The base of an optical encoder that is exchanged as a unit on the back of a motor. Datum: its mounting face, z rearward, in mm; angles from x.

- Motor: 26 bore, 14 deep; three M3 at radius 30, at 55°, 180° and 300°. A grommet 8 across stands 1 proud at radius 29, 210°. Room 69 across.
- Two 688 bearings (16 × 5) from z -5.5 to 6, with a wave washer between their outer rings. The rear ring sets the disc's height.
- Glass disc, 40 across, underside at z 8.6; its 15 flange starts at z 7.6.
- Sensor board 24 wide, from y 12.6 to 33, seat at z 4.2. It swings on a 2 mm dowel at (-7.5, 17.5) and is locked by two M2 at (±9, 27).
- Cover ring: three M2.5 at radius 26 (30°, 150°, 270°); 2 mm pegs at radius 24.6 (0°, 240°).
- 12,000 a year.

The sensor reads lines through a gap of tenths of a millimetre, so mounting face, pilot and bearing seat must be true to each other. I die cast the blank in aluminium and turn those three in one chucking.

The base is a disc 67 across and 4.5 thick. Its pilot is 25.98 across and 2.5 long. A hub 22 across carries the bearings, with 3 of wall.

The seat is 16.02, a shade over the rings, so the wave washer can push them apart before they are bonded. The rear ring lies on a lip with a 13.5 bore. The lip ends at z 7.1, 0.5 under the disc's flange.

The sensor's seat is milled 0.3 into the cast face, and 0.4 wider than the board on each side so that it can swing. All screw, dowel and peg holes go straight through. A notch of 4.4 radius, open at the rim, clears the grommet.

CAD program (OpenSCAD, mm):

```openscad
// Encoder housing. Its mounting face, the brief's z 0, lies at z = 145 here; x, y and the way of z are the same.

$fn = 96;
eps = 0.01;

STOCK = 0.5;  // left on cast faces that are machined
EDGE = 0.5;  // lead-in chamfers
CLEAR_3 = 3.4;
BODY_END = 140;
REAR_T = 5;
REAR_FACE = BODY_END + REAR_T;
GROMMET_AT = [29, 210];
// two 688, back to back: a wave washer parts their outer rings
ENCODER_BEARING = [8, 16, 5, 10.6];
ENCODER_BEARING_Z = 139.5;
ENCODER_WAVE_GAP = 1.5;
ENCODER_SEAT_D = ENCODER_BEARING[1] + 0.02;  // the outer rings are bonded under that preload; the rear one lies on the lip, which fixes the gap under the disc
ENCODER_SEAT_END = ENCODER_BEARING_Z + 2 * ENCODER_BEARING[2] + ENCODER_WAVE_GAP;
BASE_D = 67;
BASE_T = 4.5;
BASE_HUB_D = 22;
BASE_NOSE = 137.5;
BASE_LIP_D = 13.5;
BASE_LIP_END = 152.1;
BASE_PILOT_D = 25.98;
BASE_PILOT_H = 2.5;
BASE_FACE = REAR_FACE + BASE_T;
BASE_SCREW_R = 30;
BASE_SCREW_ANGLES = [55, 180, 300];
BASE_NOTCH_R = 4.4;
DISC_Z = 153.6;
DISC_GAP = 0.3;
TRACK_R = 17.5;
RING_SCREW_R = 26;
RING_SCREW_ANGLES = [30, 150, 270];
PEG_R = 24.6;
PEG_ANGLES = [0, 240];
PEG_HOLE = 2.2;
SENSOR_BOARD_T = 1.6;
SENSOR_HALF = 12;
SENSOR_Y = 12.6;
SENSOR_R = 3;
SENSOR_PLAY = 0.4;
SENSOR_SCREW = [9, 27];
DOWEL_D = 2;
DOWEL_AT = [-7.5, TRACK_R];
DETECTOR = [5, 5, 2.5];
SENSOR_TOP = DISC_Z - DISC_GAP - DETECTOR[2];
SENSOR_SEAT = SENSOR_TOP - SENSOR_BOARD_T;

function polar(r, angle) = r * [cos(angle), sin(angle)];

BASE_SCREWS = [for (a = BASE_SCREW_ANGLES) polar(BASE_SCREW_R, a)];
RING_SCREWS = [for (a = RING_SCREW_ANGLES) polar(RING_SCREW_R, a)];
PEGS = [for (a = PEG_ANGLES) polar(PEG_R, a)];
SENSOR_SCREWS = [for (side = [1, -1]) [side * SENSOR_SCREW[0], SENSOR_SCREW[1]]];

function xy(p) = [p[0], p[1]];
function unit(v) = v / norm(v);

// The arc of radius r that rounds corner p between its neighbours a and b.
function arc(a, p, b, r, steps = 16) =
    let (u = unit(a - p), v = unit(b - p), half = acos(u * v) / 2,
         centre = p + unit(u + v) * r / sin(half),
         from = p + u * r / tan(half) - centre,
         to = p + v * r / tan(half) - centre,
         start = atan2(from[1], from[0]),
         turn = (atan2(to[1], to[0]) - start + 540) % 360 - 180)
    [for (i = [0:steps]) centre + polar(r, start + turn * i / steps)];

// A polygon; a third number rounds that corner.
module outline(points) {
    n = len(points);
    polygon([for (i = [0:n - 1])
        let (p = points[i])
        each len(p) == 3
            ? arc(xy(points[(i + n - 1) % n]), xy(p), xy(points[(i + 1) % n]), p[2])
            : [p]]);
}

// Half a section through the axis, as (radius, z), turned about it.
module turned(points) {
    rotate_extrude($fn = 192)
        outline(points);
}

module panel(size, radius) {
    offset(r = radius)
        offset(delta = -radius)
            square(size, center = true);
}

module holes(d, places) {
    for (p = places)
        translate([p[0], p[1], REAR_FACE - eps])
            cylinder(d = d, h = BASE_T + 2 * eps);
}

BASE_TURNED = [
    [BASE_D / 2 + 1, REAR_FACE],
    [BASE_PILOT_D / 2, REAR_FACE],
    [BASE_PILOT_D / 2, REAR_FACE - BASE_PILOT_H + EDGE],
    [BASE_PILOT_D / 2 - EDGE, REAR_FACE - BASE_PILOT_H],
    [BASE_HUB_D / 2, REAR_FACE - BASE_PILOT_H],
    [BASE_HUB_D / 2, BASE_NOSE]
];
BASE_BORED = [
    [ENCODER_SEAT_D / 2 + 0.3, BASE_NOSE],
    [ENCODER_SEAT_D / 2, BASE_NOSE + 0.3],
    [ENCODER_SEAT_D / 2, ENCODER_SEAT_END],
    [BASE_LIP_D / 2, ENCODER_SEAT_END]
];

// The grommet's notch, open at the rim; its walls lean out by the draft angle.
module notch(z, draft = 4) {
    h = BASE_FACE - z + eps;
    rotate(GROMMET_AT[1])
        hull()
            for (r = [GROMMET_AT[0], GROMMET_AT[0] + 6])
                translate([r, 0, z])
                    cylinder(r1 = BASE_NOTCH_R, r2 = BASE_NOTCH_R + h * tan(draft), h = h);
}

module encoder_housing_casting() {
    face = REAR_FACE - STOCK;
    nose = BASE_NOSE - STOCK;
    seat = ENCODER_BEARING[1] / 2 - STOCK;
    hub = BASE_HUB_D / 2;
    pilot = BASE_PILOT_D / 2 + STOCK;
    step = REAR_FACE - BASE_PILOT_H - STOCK;
    difference() {
        turned([
            [seat + 0.2, nose],
            [hub + 0.3, nose],
            [hub + 0.5, step],
            [pilot - 0.1, step],
            [pilot + 0.1, face],
            [BASE_D / 2, face],
            [BASE_D / 2 - 0.2, BASE_FACE, 0.5],
            [hub + 0.1, BASE_FACE, 0.8],
            [hub - 0.1, BASE_LIP_END, 0.5],
            [BASE_LIP_D / 2 + 0.2, BASE_LIP_END],
            [BASE_LIP_D / 2, ENCODER_SEAT_END - STOCK],
            [seat - 0.4, ENCODER_SEAT_END - STOCK]
        ]);
        notch(face);
    }
}

module encoder_housing() {
    outside = BASE_NOSE - 2 * STOCK;
    difference() {
        encoder_housing_casting();
        turned(concat(BASE_TURNED, BASE_BORED, [
            [0, ENCODER_SEAT_END],
            [0, outside],
            [BASE_TURNED[0][0], outside]
        ]));
        translate([0, SENSOR_Y - SENSOR_PLAY + BASE_D / 2, SENSOR_SEAT])
            linear_extrude(BASE_T)
                panel([2 * (SENSOR_HALF + SENSOR_PLAY), BASE_D], SENSOR_R);
        holes(CLEAR_3, BASE_SCREWS);
        holes(2.5, RING_SCREWS);
        holes(2, SENSOR_SCREWS);
        holes(DOWEL_D, [DOWEL_AT]);
        holes(PEG_HOLE, PEGS);
    }
}

encoder_housing();
```
